In a drone's outer-rotor motor, the magnets turn round the coils. Design the part that joins the magnet ring, the shaft and the propeller hub. Depths are measured down from the face on which the hub sits.

- Magnet ring: 88 mm outside, 85 mm bore, its upper edge at 3 mm. The magnets in its bore begin at 6.5 mm.
- Shaft: 12 mm, and 12.04 mm where this part is pressed on, with a 15 mm head whose underside lies at 2 mm. The head stands 2 mm above the face on which the hub sits, and centres the hub.
- Upper bearing: this part meets its preload washer at 8.4 mm, on the inner ring, 16 mm across.
- Coil ends stand up to 3.5 mm depth, between 28 and 39 mm radius, and must stay clear.
- Hub: four M3 screws on a 26 mm circle, which reach 5.5 mm in.
- 155 N of lift, 6 N m and up to 3,900 rpm.
- Rain falls on it from above.
- 720 a year; it must run true.

Running true matters most, so this is a turned part. The shaft's bore and the seat for the magnet ring are cut in one chucking, which keeps them in line.

The top is closed, to keep rain off the coils. A recess from below leaves a 2 mm skin over the coil ends, which clears them by 1.5 mm. It runs out to 81 mm diameter. Beyond it a 2 mm lip, 3 mm high, enters the magnet ring and centres it for bonding, and a rim above covers the ring's edge.

In the middle a 34 mm boss stays 6 mm thick, enough for the hub's four M3 threads. A 16 mm nose runs down from it to the bearing's washer. The shaft is a press fit. Its head lies in a 15.1 mm counterbore above the metal, so lift pulls this part against the head and does not rely on the press. In 6061 it adds little to the turning mass.

CAD program (CadQuery, mm):

```python
"""Motor bell. The hub sits on its top at z = 43, so a depth is 43 - z."""

import cadquery as cq

POD_D = 88
BEARING_W = 6
SHAFT_D = 12
UPPER_BEARING = 28
WAVE_T = 0.6
SHAFT_HEAD = 15
RING_BORE = 85
RING_TOP = 40
BELL_TOP = 43
BELL_SKIN = 2
BELL_LIP = 37
BELL_BOSS = 34
HUB_SCREWS = (4, 26, 45)


def turned(profile):
    """A body of revolution about z, from (diameter, place along the axis) corners."""
    return cq.Workplane("XZ").polyline([(d / 2, at) for d, at in profile]).close().revolve(360, (0, 0), (0, 1))


BEARING_TOP = UPPER_BEARING + BEARING_W
BELL_FOOT = BEARING_TOP + WAVE_T


def bell_profile():
    fit, seat = RING_BORE - 0.06, BELL_TOP - 2
    return [(SHAFT_D, BELL_FOOT), (16, BELL_FOOT), (16, BELL_LIP), (fit - 0.8, BELL_LIP), (fit, BELL_LIP + 0.4), (fit, RING_TOP), (POD_D, RING_TOP),
            (POD_D, RING_TOP + 0.6), (POD_D - 5, BELL_TOP), (SHAFT_HEAD + 0.1, BELL_TOP), (SHAFT_HEAD + 0.1, seat), (SHAFT_D, seat)]


def bell_recess():
    return (
        cq.Workplane("XY", origin=(0, 0, BELL_LIP))
        .circle(RING_BORE / 2 - 2)
        .circle(BELL_BOSS / 2)
        .extrude(BELL_TOP - BELL_SKIN - BELL_LIP)
    )


count, diameter, start = HUB_SCREWS

result = (
    turned(bell_profile())
    .cut(bell_recess())
    .copyWorkplane(cq.Workplane("XY", origin=(0, 0, BELL_TOP)))
    .polarArray(diameter / 2, start, 360, count)
    .hole(3, 10)
)
```
